This is the floor of a racing quadcopter's body; everything else is built on it. Datum: body centre, x toward the tail, sizes in mm.

- Four arms, 5 thick, lie on top. M3 screws pass up at (±37.5, ±10.5) and (±28, ±19). A 2 thick plate clamps each left and right pair from above.
- Each arm brings 24 N upward at (±96.5, ±111.5).
- M3 screws for columns: (-73, ±15.5) and (91.5, ±10).
- Boards: 30.5 square at the centre, on rubber grommets with a 2.3 groove for a 4 hole; 20 square (M2) there too. Both squares again at x = 64.5, with plain M3 and M2 screws.
- Two upright camera sheets, 2.5 thick, each have a tab 7 long and 2.3 deep at (-80, ±10.85). They go in by hand without wobble.
- Outdoor use, frequent crashes, lowest practical mass.
- 3,000 a year.

The plate must tie the arms together and locate everything above it at low mass. I rout it from 2.5 mm woven carbon plate, in one set-up from one side, so only the upper outer edge is chamfered.

Thickness suits the grommets: their 2.3 mm groove grips 2.5 mm. It also keeps the 2.3 mm tabs from standing out underneath. Strength is ample. A pair of arms brings 24 x 111.5 = 2.7 N m to the centre line. Across the 7.25 mm between this plate and the clamp that is 370 N, or about 9 MPa over a 17 x 2.5 mm strip.

The outline swells only where screws need it; ears at y = 19.5 leave 2.25 mm outside the grommet holes. Windows remove material between the load paths.

The tab slots are 7.15 x 2.65 mm. Their corner reliefs lie in the long sides, so the tab's ends bear on whole walls.

The part in CadQuery (millimetres):

```python
"""Bottom plate."""

import math

import cadquery as cq

PLATE_T = 2.5  # this plate and the camera sheets
EDGE = 0.3  # chamfer round the upper face
NOSE_POST = (-73, 15.5)
ROOT_POST = (37.5, 10.5)
ROOT_NUT = (28, 19)
TAIL_POST = (91.5, 10)
M3_HOLE = 3.2
M2_HOLE = 2.2
DAMPER_HOLE = 4
STACK, MINI_STACK, REAR_BAY_X = 30.5, 20, 64.5
CAMERA_GAP = 19.2
TAB_X = -80
TAB_L = 7
RELIEF_D = 1.6
TAB_PLAY = 0.15  # the camera sheet's tab drops in by hand: its slot is so much longer than the tab, and so much wider than the sheet
BELLY_Y, STACK_EAR_Y, BAY_EAR_Y = 17.5, 19.5, 19
BOTTOM_HALF = [
    (-88, 0, 12), (-86, 7, 1.5), (-89.5, 10.5, 1.5), (-87, 16, 6), (-72, 21, 3), (-67, 16.5, 2), (-40, BELLY_Y, 3), (-30, 26, 2),
    (-19.5, STACK_EAR_Y, 3), (-13.5, STACK_EAR_Y, 3), (-11.5, BELLY_Y, 3), (11.5, BELLY_Y, 3), (13.5, STACK_EAR_Y, 3), (17.5, STACK_EAR_Y, 3), (26.5, 25.5, 2),
    (40, BAY_EAR_Y, 3), (50.5, BAY_EAR_Y, 2.5), (56, 12.5, 2), (72.5, 12, 2), (78.5, BAY_EAR_Y, 2.5), (84, 17.5, 2), (86.5, 14.5, 2), (94, 13.5, 1.5), (96.5, 8, 1.5),
    (92.5, 2.5, 2), (92.5, 0, 0)]
BOTTOM_WINDOWS = [  # each also at -y
    [(-83, 1.5, 1), (-75.5, 1.5, 1), (-72.5, 8, 0.8), (-81, 7, 1)],
    [(-71, 2, 1), (-60, 2, 1.5), (-53.5, 11.5, 1), (-67, 11, 1.5)],
    [(-54, 1.5, 0.8), (-42, 2.5, 1), (-42, 5, 1), (-48.5, 9.5, 1)],
    [(43, 1.5, 1), (58.5, 1.5, 1), (60.5, 7, 1), (43, 5, 1)],
    [(61.5, 2, 1), (70.5, 2, 1), (72.5, 6, 1), (63.5, 7, 1)]]
STACK_WINDOW = [(10, 5, 1.5), (12, 2, 1.5), (23.5, 3, 1.5), (25, 5.5, 1.5), (21.5, 10.5, 2.5)]
MIDDLE_WINDOW_HALF = [(-8.5, 0, 1.5), (-6, 3, 1.5), (6, 3, 1.5), (8.5, 0, 1.5)]
TAIL_WINDOW_HALF = [(73, 0, 1.5), (75, 5.5, 1.5), (86.5, 5, 1.5), (88.5, 0, 1.5)]
MIDDLE_SLOT, MIDDLE_SLOT_Y = (9.5, 2.2), 6.5


def flipped(corners, x=1, y=1):
    return [(x * u, y * v, r) for u, v, r in corners]


def whole(half):
    """Both sides of an outline; a point on the centre line with no radius only marks where a straight edge crosses it."""
    return [c for c in half if c[1] or c[2]] + [c for c in flipped(half, y=-1)[::-1] if c[1]]


def both_sides(corners):
    return [corners, flipped(corners, y=-1)]


def four_ways(corners):
    return both_sides(corners) + both_sides(flipped(corners, x=-1))


def pair(x, y):
    return [(x, -y), (x, y)]


def four(x, y):
    return pair(-x, y) + pair(x, y)


def profile(*outlines):
    """A sketch of outlines with rounded corners."""
    sketch = cq.Workplane("XY")
    for corners in outlines:
        points = [cq.Vector(x, y, 0) for x, y, _ in corners]
        for i, (_, _, r) in enumerate(corners):
            corner = points[i]
            back = (points[i - 1] - corner).normalized()
            ahead = (points[(i + 1) % len(points)] - corner).normalized()
            half_angle = back.getAngle(ahead) / 2
            setback = r / math.tan(half_angle)
            start = corner + back * setback
            middle = corner + (back + ahead).normalized() * (r / math.sin(half_angle) - r)
            end = corner + ahead * setback
            sketch = sketch.lineTo(start.x, start.y) if i else sketch.moveTo(start.x, start.y)
            sketch = sketch.threePointArc((middle.x, middle.y), (end.x, end.y))
        sketch = sketch.close()
    return sketch


LONG_POSTS = pair(*NOSE_POST) + pair(*TAIL_POST)
SHORT_POSTS = four(*ROOT_POST)
NUTS = four(*ROOT_NUT)
STACK_POSTS = four(STACK / 2, STACK / 2)
MINI_POSTS = four(MINI_STACK / 2, MINI_STACK / 2)
CAMERA_Y = (CAMERA_GAP + PLATE_T) / 2
TAB_SLOTS = pair(TAB_X, CAMERA_Y)

plate = profile(whole(BOTTOM_HALF)).extrude(PLATE_T).faces(">Z").edges().chamfer(EDGE)
windows = [w for corners in BOTTOM_WINDOWS for w in both_sides(corners)] + four_ways(STACK_WINDOW)
plate = plate.cut(profile(*windows, whole(MIDDLE_WINDOW_HALF), whole(TAIL_WINDOW_HALF)).extrude(PLATE_T))
plate = plate.cut(cq.Workplane("XY").pushPoints(pair(0, MIDDLE_SLOT_Y)).slot2D(*MIDDLE_SLOT).extrude(PLATE_T))

# Slots for the camera plates; the reliefs lie in the long sides, so that the tab bears on the whole end walls
length, width = TAB_L + TAB_PLAY, PLATE_T + TAB_PLAY
x, y, r = length / 2, width / 2, RELIEF_D / 2
for slot_x, slot_y in TAB_SLOTS:
    plate = plate.cut(
        cq.Workplane("XY", origin=(slot_x, slot_y, 0))
        .moveTo(-x, -y)
        .threePointArc((-x + r, -y - r), (-x + RELIEF_D, -y))
        .lineTo(x - RELIEF_D, -y)
        .threePointArc((x - r, -y - r), (x, -y))
        .lineTo(x, y)
        .threePointArc((x - r, y + r), (x - RELIEF_D, y))
        .lineTo(-x + RELIEF_D, y)
        .threePointArc((-x + r, y + r), (-x, y))
        .close()
        .extrude(PLATE_T)
    )

rear_bay = [(REAR_BAY_X + u, v) for u, v in STACK_POSTS]
rear_mini = [(REAR_BAY_X + u, v) for u, v in MINI_POSTS]
for points, diameter in [
    (LONG_POSTS + SHORT_POSTS + NUTS + rear_bay, M3_HOLE),
    (STACK_POSTS, DAMPER_HOLE),
    (MINI_POSTS + rear_mini, M2_HOLE),
]:
    plate = plate.cut(cq.Workplane("XY").pushPoints(points).circle(diameter / 2).extrude(PLATE_T))

result = plate
```
